Design the pivot for a swinging hook on a hand tool's cast aluminium (A356) frame. In order from the frame's flat face outward there is a 1 mm gap with a light wave washer, 15.3 mm in bore, and then the hook, 6 mm thick with a 15 mm reamed eye. Into the frame there is a 15 mm counterbore, 5 mm deep, followed by an M10 × 1.5 thread for another 19.5 mm.

The hook pulls sideways with up to 1.8 kN, 4 mm from the frame's face. It must stay free to turn after tightening, and its turning must not undo the pivot. The tool is used outdoors. One per tool, 4,000 a year.

Tightening must not pinch the hook, so this is a shoulder screw. The shoulder is 12 mm long: 5 mm in the counterbore, 1 mm for the washer and 6 mm for the hook. At 14.94 mm it has 0.06 mm of play in the eye.

The sunk 5 mm takes the side load, 1,800/(15 × 5) = 24 MPa on the aluminium, and keeps it off the thread. At 15 N m the preload is about 7.5 kN. On the shoulder's 97 mm² end ring that is 77 MPa, and about 135 MPa at the edge under the hook's pull, an estimate. Thread locker stops the hook from working the screw loose.

Below the shoulder a 3 mm undercut with a full radius, 7.8 mm across, lets the threading tool run out and avoids a sharp notch. The M10 end is 17 mm long. The screw is turned from 18 mm hexagon C45 bar, with a head 4.5 mm high, and zinc plated.

The part in CadQuery (millimetres):

```python
"""Hook screw."""

from math import cos, radians, tan
import cadquery as cq

WASHER_GAP = 1
PILOT_L = 5
HOOK_T = 6
EYE_D = 15
SCREW_AF = 18
SCREW_HEAD = 4.5
SCREW_PLAY = 0.06
SCREW_M = 10
SCREW_END = 17
UNDERCUT_D, UNDERCUT_L, TIP_CHAMFER = 7.8, 3, 1.2  # the undercut has a full radius
SHOULDER_L = HOOK_T + WASHER_GAP + PILOT_L


def slope(angle):
    return tan(radians(angle))


def hexagon(across, height):
    """A hexagon on z = 0, its corners chamfered at 30 degrees on top."""
    inner, outer = across / 2, across * 0.6
    drop = (outer - inner) * slope(30)
    prism = cq.Workplane("XY").polygon(6, across / cos(radians(30))).extrude(height)
    return (
        cq.Workplane("XZ")
        .polyline([(0, 0), (outer, 0), (outer, height - drop), (inner, height), (0, height)])
        .close()
        .revolve(360, (0, 0, 0), (0, 1, 0))
        .intersect(prism)
    )


def shoulder_screw(across, head, steps):
    """A hexagon head on z = 0, and below it a shank of (diameter, length) steps."""
    screw = hexagon(across, head)
    for d, length in steps:
        screw = screw.faces("<Z").workplane().circle(d / 2).extrude(length)
    return screw.edges("<Z").chamfer(TIP_CHAMFER)


undercut = (
    cq.Workplane("XZ")
    .moveTo((UNDERCUT_D + UNDERCUT_L) / 2, -SHOULDER_L - UNDERCUT_L / 2)
    .circle(UNDERCUT_L / 2)
    .revolve(360, (0, 0, 0), (0, 1, 0))
)

screw = shoulder_screw(
    SCREW_AF, SCREW_HEAD, [(EYE_D - SCREW_PLAY, SHOULDER_L), (SCREW_M, SCREW_END)]
).cut(undercut)

result = screw
```
